You are joining the upper end of a springy bumper rod to the head of a pool cleaner.

Datum: the point where the rod enters this part. "Up" runs parallel to the cleaner's tubes.
- Rod: 8 mm diameter, leaning 43.5° from up toward the tubes; 20 mm of it may enter. Two barbs, 0.7 proud and 3.2 wide, stand on its flanks 11.5 mm in. Half of each barb's catch face, on the side toward the tubes, is raked by 44.5° toward the rod's tip. The rod is slit there, so they spring. They should hold for good.
- Head: three thin ribs at 26.4, 38.4 and 49.4 mm up, each with a slot of 8.3 × 10.4 mm. The slots lie in line, parallel to the tubes, 22.4 mm nearer to them than the datum. The top rib's upper face is at 50.5.
- The joint to the head clicks in from below. It must hold while the bumper flexes, yet let go at a firm pull by hand.
- Pool water and sun; 50,000 a year.

The two joints differ: the rod's is permanent, the head's must release. So one end is a sleeve with square catches and the other a fork with sloped ones, set at 43.5° to each other.

The sleeve is 13.5 mm outside with an 8.1 mm bore, a wall of 2.7 mm. Two windows take the rod's barbs. Half of each sill is raked to match its barb, but across the rod and not inward, so a pull doesn't press the barbs in.

The fork fills the slots at 8 × 10 mm and is split into two prongs 2.8 mm thick. Three ribs in line guide it, so the prongs only have to latch. Each carries a 1 mm barb above the top rib, with a 45° back that lets a firm pull free it; the force is to be tested. With about 24 mm of free length, bending in by 0.85 mm strains a prong by 1.5 × 2.8 × 0.85 / 24² = 0.6%, so it can be clicked many times.

The sleeve's shoulder is cut flat beside the fork at 25 mm up, 0.3 mm below the lowest rib, whose underside is at 25.3. A full cone would rise to 25.6 mm beside the slot, 0.3 mm into that rib, and the fork would stop that much short.

PP suits such snaps, in a UV-stabilised grade, as plain PP turns brittle in the sun. The mould's halves form the fork, and one slide the bore.

The model, in build123d:

```python
"""Strap socket. Takes the rod's upper end; its two prongs click into the ribs of the cleaner's head, here called the manifold, and a firm pull frees them.
The finished part has its origin at the datum, and Z runs along the rod.
MANIFOLD_RIBS, ANCHOR_T and KNEE are measured on the whole cleaner, with Z up the tubes and X across them from their mid-line; there the datum lies at X -86.4, Z 597.6.
The fourth rib has no slot and stands clear above the prongs."""

from math import cos, degrees, radians, sin, tan
from build123d import *

DRAFT = 0.6
MANIFOLD_RIBS = (624, 636, 647, 659)
ANCHOR_T = -64
ROD_D, KNEE, BLADE_L, BLADE_ANGLE = 8, (-63, 94), 53, -41.5
BOW, BOW_RUNOUT = [(450, 24), (240, 48), (560, 13)], 8      # radius, angle; then straight to the socket
ROD_BARB_W = 3.2
SOCKET_CATCH = 11.5
SLEEVE_OD, SLEEVE_DEPTH, PRONG_T, PRONG_Y, PRONG_DRAFT = 13.5, 20, 8, 10, 3
PRONG_BARB = 1                              # its back slopes at 45 degrees


def turned(points, t=0):
    """A profile of (radius, height) revolved about Z, set off by t."""
    with BuildPart() as solid:
        with BuildSketch(Plane.XZ):
            Polygon(*points, align=None)
        revolve(axis=Axis.Z)
    return solid.part.moved(Pos(t, 0, 0))


def outline(points, radius=0):
    with BuildSketch() as sketch:
        Polygon(*points, align=None)
        if radius:
            fillet(sketch.vertices(), radius)
    face = sketch.sketch.face()
    return face if face.normal_at().Z > 0 else -face


def across(face, reach, taper=0, plane=Plane.XZ):
    """A profile drawn out to both sides of its plane, with draft."""
    with BuildPart() as solid:
        extrude(plane * face, amount=reach, both=True, taper=taper)
    return solid.part


def slope(length, angle=DRAFT):
    return length * tan(radians(angle))


def along(length):
    """The place on the rod's centre line at this length from the lower end of its bow, with Z along the rod."""
    heading = BLADE_ANGLE
    t, s = KNEE[0] + BLADE_L * sin(radians(heading)), KNEE[1] + BLADE_L * cos(radians(heading))
    for radius, angle in BOW:
        turn = min(angle, degrees(max(length, 0) / radius))
        t += radius * (cos(radians(heading)) - cos(radians(heading + turn)))
        s += radius * (sin(radians(heading + turn)) - sin(radians(heading)))
        heading, length = heading + turn, length - radius * radians(turn)
    return Pos(t, 0, s) * Rot(0, heading, 0) * Pos(0, 0, length)


BOW_L = sum(radius * radians(angle) for radius, angle in BOW)
BOW_END = BLADE_ANGLE + sum(angle for radius, angle in BOW)
SOCKET_AT = BOW_L + BOW_RUNOUT
ELBOW = (ANCHOR_T - along(SOCKET_AT).position.X) / sin(radians(BOW_END))


def socket_bore():
    r = ROD_D / 2 + 0.05
    return turned([(0, 0), (r + 0.7, 0), (r + slope(SLEEVE_DEPTH - 4, 0.8), 0.7), (r, SLEEVE_DEPTH - 4), (2.9, SLEEVE_DEPTH - 2.7), (2, ELBOW - 2.5), (0, ELBOW - 2.5)])


mouth, h, catch = along(SOCKET_AT), PRONG_T / 2, MANIFOLD_RIBS[2] + 1.05
root = mouth.position.Z + ELBOW * cos(radians(BOW_END))
shoulder = MANIFOLD_RIBS[0] - 1.4           # 0.3 below the lowest rib, which is 2.2 thick
prong = [(h, root - 2), (h, catch), (h + PRONG_BARB, catch + PRONG_BARB), (h + PRONG_BARB, catch + 1.6), (h - 0.8, catch + 5.5), (1.2, catch + 5.5), (1.2, root + 2.5)]
fork = Pos(ANCHOR_T, 0) * outline(prong + [(-t, s) for t, s in prong[::-1]])
with BuildPart() as socket:
    add(turned([(0, 0), (SLEEVE_OD / 2 - 0.4, 0), (SLEEVE_OD / 2, 0.5), (SLEEVE_OD / 2, SLEEVE_DEPTH + 5), (h + 0.3, ELBOW - 1), (0, ELBOW - 0.8)]))
    # The sleeve's shoulder is cut flat, to clear the lowest rib beside the fork
    above = outline([(ANCHOR_T - 15, shoulder), (ANCHOR_T + 15, shoulder), (ANCHOR_T + 15, shoulder + 20), (ANCHOR_T - 15, shoulder + 20)])
    add(across(above, SLEEVE_OD, -1).moved(mouth.inverse()), mode=Mode.SUBTRACT)
    add(across(fork, PRONG_Y / 2, PRONG_DRAFT).moved(mouth.inverse()))
    add(socket_bore(), mode=Mode.SUBTRACT)
    # Two windows take the rod's barbs
    half, sill = ROD_BARB_W / 2 + 0.3, SOCKET_CATCH - 0.15
    rise = slope(half, BOW_END + 1)
    add(across(outline([(-half, sill), (0, sill), (half, sill + rise), (half, sill + 4.5), (-half, sill + 4.5)]), SLEEVE_OD, -1), mode=Mode.SUBTRACT)

result = socket.part
```
